- Three status lights shine through a black dome. This part holds their LED board and stops one light from showing in the next lens.
- Datum: front face of the LED board, middle lens on the axis, y up.
- Lenses: 13.5 mm across at 25 mm pitch, in a row. Each has a 16.5 mm flange behind the dome's wall; the outer two lean outward 10.5°.
- Dome: outer face 14 mm ahead of the datum on the axis, wall 2.2 mm. It curves back at about 137 mm radius sideways and 205 mm vertically.
- Board: 66 x 38 mm, 2.9 mm screws from behind at (±12.5, 10.5).
- No screw or mark may show outside. The only load is the board's few grams and handling when the dome is lifted off.
- 10,000 a year.

Light must be blocked from the board right up to the dome, so each lens gets its own tube. I mould all three on one 2 mm plate in black PC-ABS and bond the tubes' ends to the dome, which leaves its face unmarked.

The bore is 18.6 mm at its narrow end. That passes the 16.5 mm lens flange with about 1 mm all round, enough for the outer lenses' lean. With a 21.8 mm outside the tube wall is 1.5 to 1.7 mm, and about 3 mm stays open between neighbours.

The bores stop at the plate, which leaves a 14 mm opening for each light. At full width through the plate, the outer two would reach 34.3 mm from the axis, while the board ends at 33 mm. Light would escape into the dome through a slit up to 1.3 mm wide beside each, and could enter the other outer tube the same way. The outer openings end 32 mm from the axis, so the plate laps the board by 1 mm there and the 66 mm board closes all three.

The dome curves away, so the tubes are cut to its inside surface less 0.08 mm for adhesive. The middle one ends about 11.4 mm from the board, the outer ones sooner and on a slant. The mould's front half forms the bores and these ends, and shuts off flat across the three openings at the back.

Two 6.2 mm posts rise from the plate above the row, between the tubes. Their blind holes, 8.6 mm deep, open at the back for the board's screws.

The model, in CadQuery:

```python
"""Light baffle. Three black tubes between the light board and the lenses."""

from math import asin, cos, radians, sin, tan
import cadquery as cq

THIN = 2
DRAFT = 1
FINE = 0.6
BOSS = 6.2
PILOT = 2.4
RADIUS, SEAM = 152.5, 69
BARREL = 78
UPPER_ARCS = [(790, 9), (205, 31), (115, 80), (None, 90)]
DOME_STEP, DOME_WALL = 0.8, 2.2
DOT_PITCH = 25
DOT_Z = 317


def pair(x, y):
    return [(-x, y), (x, y)]


BAFFLE_DEPTH, BAFFLE_SCREWS = 14, pair(DOT_PITCH / 2, 10.5)


def skin_arcs():
    """The arcs above the seam, as (centre r, centre h, radius, first and last slope); h runs away from the seam."""
    a = radians(FINE)
    r, h, out = RADIUS - BARREL * tan(a), BARREL, []
    for radius, end in UPPER_ARCS:
        b = radians(end)
        radius = radius or r / cos(a)
        cr, ch = r - radius * cos(a), h - radius * sin(a)
        out.append((cr, ch, radius, a, b))
        r, h = cr + radius * cos(b), ch + radius * sin(b)
        a = b
    return out


def skin_at(z, inset=0):
    """Radius and slope (radians) of the skin, that far inside it, at a height on its arcs."""
    h = z - SEAM
    cr, ch, radius, *_ = next(c for c in skin_arcs() if h <= c[1] + (c[2] - inset) * sin(c[4]))
    slope = asin((h - ch) / (radius - inset))
    return cr + (radius - inset) * cos(slope), slope


def skin(inset=0):
    """The solid inside the upper skin; it runs on 10 past the seam."""
    arcs = [
        [(cr + (r - inset) * cos(u), SEAM + ch + (r - inset) * sin(u)) for u in (a, (a + b) / 2, b)]
        for cr, ch, r, a, b in skin_arcs()
    ]
    first, cut = arcs[0][0], SEAM - 10
    profile = (
        cq.Workplane("XZ")
        .moveTo(0, cut)
        .lineTo(first[0] + (first[1] - cut) * tan(radians(FINE)), cut)
        .lineTo(*first)
    )
    for _, middle, end in arcs:
        profile = profile.threePointArc(middle, end)
    return profile.close().revolve(360, (0, 0, 0), (0, 1, 0))


def front_plane(z, inset=0):
    """The plane that touches the skin at the front: z along the outward normal, y upward."""
    r, slope = skin_at(z, inset)
    return cq.Plane(origin=(0, -r, z), xDir=(1, 0, 0), normal=(0, -cos(slope), sin(slope)))


BAFFLE = cq.Workplane(front_plane(DOT_Z, DOME_STEP)).workplane(offset=-BAFFLE_DEPTH).plane


def cone(places, d0, z0, d1, z1):
    (low, a), (high, b) = sorted([(z0, d0), (z1, d1)])
    solid = cq.Solid.makeCone(a / 2, b / 2, high - low)
    return (
        cq.Workplane("XY", origin=(0, 0, low))
        .pushPoints(places)
        .eachpoint(lambda loc: solid.moved(loc), useLocalCoordinates=True)
    )


def boss(places, d, root, tip, draft=FINE):
    """Round bosses or cored pits of diameter d at the tip."""
    return cone(places, d + 2 * abs(tip - root) * tan(radians(draft)), root, d, tip)


def lead_in(places, d, mouth, way, size=0.4):
    return cone(places, d + 2 * size, mouth, d - 0.4, mouth + way * (size + 0.2))


def pilot(places, mouth, end, d=PILOT):
    """Cored holes for thread-forming screws."""
    return cone(places, d, mouth, d - 2 * abs(end - mouth) * tan(radians(FINE)), end)


def baffle_room(more=0):
    """The dome's inside, against which the baffle's tubes end."""
    dome = skin(DOME_STEP + DOME_WALL + 0.08 + more).val()
    return cq.Workplane(obj=dome.moved(cq.Location(BAFFLE).inverse))


dots = [(k * DOT_PITCH, 0) for k in (-1, 0, 1)]

plate = (
    cq.Workplane("XY", origin=(0, 1.5, 0))
    .sketch()
    .rect(2 * (DOT_PITCH + 12), 27)
    .vertices()
    .fillet(8)
    .finalize()
    .extrude(THIN, taper=DRAFT)
)

result = (
    plate
    .union(baffle_room().intersect(boss(dots, 21.8, THIN, BAFFLE_DEPTH)))
    .cut(boss(dots, 18.6, BAFFLE_DEPTH, THIN))
    .cut(boss(dots, 14, THIN, 0))  # the outer openings end inside the board's edge
    .union(boss(BAFFLE_SCREWS, BOSS, THIN, 9.8))
    .cut(pilot(BAFFLE_SCREWS, 0, 8.6))
    .cut(lead_in(BAFFLE_SCREWS, PILOT, 0, 1))
)
```
